Two of these carry the moving half of a sprung drive wheel and slide 40 mm upwards in a fixed frame; 600 are needed a year. Heights are from the underside of the moving carrier, with the suspension extended. The carrier grips the rod in a 30 mm bore from 0 to 44 mm, with a 36 mm recess above it up to 50 mm and an M8 lock bolt from the side at 13 mm. The frame's bushes, each 20 mm long, are centred at −44 mm (30 mm bore) and 343 mm (20 mm bore), and a wiper's lower edge is at −61 mm. A coil spring of 32 mm inside diameter surrounds the rod from 50 mm up to a steel seat at 295 mm with a 21 mm bore. The rod must end the travel against that seat with up to 5 kN, after a soft buffer, while the upper bush pushes sideways with 2.8 kN; at assembly it also serves to pull the frame down on the spring.

Bending decides the material. The upper bush's 2.8 kN acts 254 mm above the collar with the travel used up: 710 N·m on a 30 mm section of 2,651 mm³ is 268 MPa. Quenched and tempered 42CrMo4 takes this; the rod is turned, ground and chromed for the bushes.

From the bottom, the steps follow the job. The sliding length is 29.92 mm before chroming, and the gripped length 30.04 mm for a press fit. A 35 mm collar, 5 mm thick, carries the stop's load and sinks into the carrier's recess, so the spring can sit above it.

Higher up, a 24 mm step carries the buffer, and its shoulder meets the seat after exactly 40 mm. The 20 mm neck above runs in the upper bush.

The rod is 471 mm long. Its lower end still stands 17 mm below the wiper at full travel. An M10 thread in the top takes the draw bolt.

CAD program (build123d, mm):

```python
"""Guide rod.

It stands on z = 0, which lies 118 mm below the carrier's underside.
The constants that end in _Z count from the floor; BEAM_Z is the underside of the frame's top beam.
"""

import math
from build123d import *

TRAVEL = 40  # suspension
PRESS = 0.04
RUN = 0.08  # off the rods; 0.05 is left once they are chromed
LEAD = 0.5  # lead-in chamfer
PITCH = {3: 0.5, 4: 0.7, 5: 0.8, 6: 1, 8: 1.25, 10: 1.5, 12: 1.75}
BEAM_Z = 600


def stepped(steps, foot):
    """The section of a shaft from its steps, with a lead-in on each outside corner where the diameter changes by more than 1 mm."""
    points, low = [(0, 0)], 0
    for k, (d, top) in enumerate(steps):
        before, after = steps[k - 1][0] if k else 0, steps[k + 1][0] if k + 1 < len(steps) else 0
        points += [(d, low, LEAD) if d > before + 1 else (d, low), (d, top - foot, LEAD) if d > after + 1 else (d, top - foot)]
        low = top - foot
    return points + [(0, low)]


CARRIER_Z = 297
CARRIER_T = 25
CARRIER_TOP = CARRIER_Z + CARRIER_T
ROD_D, ROD_Z, ROD_L = 30, 179, 471
ROD_NECK, ROD_STOP_D = 20, 24  # the upper journal, and the shoulder that ends the travel
ROD_COLLAR_D, ROD_COLLAR_T, ROD_TAP = 35, 5, 20  # the collar takes the stop's load; M10 in the top end draws the beam down on the springs
SLEEVE_H = 25
COLLAR_SINK = ROD_COLLAR_T + 1
SPRING_SEAT_T = 3
SEAT_NOSE_L = 5
BUMP_T = 20
BUMP_SQUEEZE = 3
SPRING_Z = CARRIER_TOP + SLEEVE_H
COLLAR_Z, STOP_Z = SPRING_Z - COLLAR_SINK, BEAM_Z - SPRING_SEAT_T - SEAT_NOSE_L - TRAVEL
BUMP_Z = STOP_Z + BUMP_SQUEEZE - BUMP_T
ROD_STEPS = [(ROD_D - RUN, CARRIER_Z), (ROD_D + PRESS, COLLAR_Z), (ROD_COLLAR_D, COLLAR_Z + ROD_COLLAR_T), (ROD_D, BUMP_Z), (ROD_STOP_D, STOP_Z), (ROD_NECK - RUN, ROD_Z + ROD_L)]  # diameter, top
ROD = [(0, 0), (ROD_D - RUN, 0, 1.5), *stepped(ROD_STEPS, ROD_Z)[2:-2], (ROD_NECK - RUN, ROD_L, 1.5), (0, ROD_L)]
Z = Vector(0, 0, 1)
UP = (Align.CENTER, Align.CENTER, Align.MIN)


def corners(points):
    """A half section with its chamfers worked out: (diameter, z)."""
    out = []
    for k, (d, z, *edge) in enumerate(points):
        here = Vector(d / 2, z)
        for other in (points[k - 1], points[(k + 1) % len(points)]) if edge else ():
            cut = here + (Vector(other[0] / 2, other[1]) - here).normalized() * edge[0]
            out.append((2 * cut.X, cut.Y))
        out += [] if edge else [(d, z)]
    return [p for k, p in enumerate(out) if math.dist(p, out[k - 1]) > 1e-6]


def section(points):
    return Face(Wire.make_polygon([(d / 2, 0, z) for d, z in corners(points)]))


def facing(spots, way):
    return [Plane(spot, z_dir=way).location for spot in spots]


def drill(spots, d, depth, way=-Z, lead=0.0):
    with Locations(*facing(spots, way)):
        Cylinder(d / 2, depth, align=UP, mode=Mode.SUBTRACT)
        if lead:
            Cone(d / 2 + lead, d / 2, lead, align=UP, mode=Mode.SUBTRACT)


def tap(spots, d, depth, way=-Z):
    """Blind threads, drilled three pitches deeper."""
    drill(spots, d, depth, way)
    drill(spots, d - PITCH[d], depth + 3 * PITCH[d], way)


with BuildPart() as rod:
    revolve(section(ROD), Axis.Z)
    tap([(0, 0, ROD_L)], 10, ROD_TAP)

result = rod.part
```
